A linear module's top cover needs something to stand on at each end. Two are used per module, 4,000 a year.

Put the datum on top of the end block, at the edge nearest the carriages: x from the middle, y outward, z up, in mm. The block is 10.5 deep and has M3 threads, 7.5 deep, at x ±12, y 5.25. At one end of the module the block is cast, and a pocket inside it cuts these threads short at about 5.4. The cover is 45 wide, lies with its underside at z 9, and ends at y 10.5. It is 2 thick at its screws, which are M3 x 8 button heads at x ±17.5, y 3.5.

The cover is taken off whenever the module is bolted down, and the support should stay in place then. It carries only the cover and whatever drops on it. The carriages stay on the negative side of y 0.

With hardly any load, a plain block will do: 6061 flat bar, milled to 10.5 x 9 from the stock 12.7 x 9.5 (1/2 x 3/8 inch) and sawn to 45 long. All holes run straight down, so one set-up drills and taps them. It is anodised black.

Two M3 x 12 cap screws hold it to the end block. Their heads sit in counterbores 3.3 deep, 0.3 below the top, so the cover lies flat. They reach 6.3 mm into the block. In the cast block only about 5.4 mm of that is thread, and the tips end in the pocket; at 1.8 times the screw's diameter, that is still ample for a cover.

The cover has its own two M3 threads, cut through the full 9 mm; the button-head screws use 6 of them. So the cover comes off and the support stays. About 1.3 mm of metal remains between each counterbore and the thread beside it.

The part in build123d (millimetres):

```python
"""Cover support. Its inner face lies on y = 0."""

import math
from build123d import *

M3 = 3
M3_CLEAR = 3.4
M3_SINK_D, M3_SINK = 6, 3.3  # counterbore for a cap screw
DRILL_POINT = 118
BLOCK_T = 10.5
SUPPORT_H = 9
SUPPORT_SCREW_X = 12
COVER_W = 45
COVER_SCREW_X, COVER_SCREW_IN = 17.5, 3.5  # the second from the support's inner face
LOW = (Align.CENTER, Align.CENTER, Align.MIN)
DOWN = (0, 0, -1)


def point_length(d):
    return d / 2 / math.tan(math.radians(DRILL_POINT / 2))


def holes(mouths, way, *steps, lead=0.0, point=False):
    """Stepped holes from each mouth along way; steps are (diameter, depth), the widest first."""
    with Locations(*[Plane(origin=mouth, z_dir=way) for mouth in mouths]):
        for d, depth in steps:
            Cylinder(d / 2, depth, align=LOW, mode=Mode.SUBTRACT)
        if lead:
            Cone(steps[0][0] / 2 + lead, steps[0][0] / 2, lead, align=LOW, mode=Mode.SUBTRACT)
        if point:
            with Locations((0, 0, depth)):
                Cone(d / 2, 0, point_length(d), align=LOW, mode=Mode.SUBTRACT)


with BuildPart() as support:
    Box(COVER_W, BLOCK_T, SUPPORT_H, align=(Align.CENTER, Align.MIN, Align.MIN))
    holes([(side * SUPPORT_SCREW_X, BLOCK_T / 2, SUPPORT_H) for side in (1, -1)], DOWN, (M3_SINK_D, M3_SINK), (M3_CLEAR, SUPPORT_H))
    holes([(side * COVER_SCREW_X, COVER_SCREW_IN, SUPPORT_H) for side in (1, -1)], DOWN, (M3, SUPPORT_H))

result = support.part
```
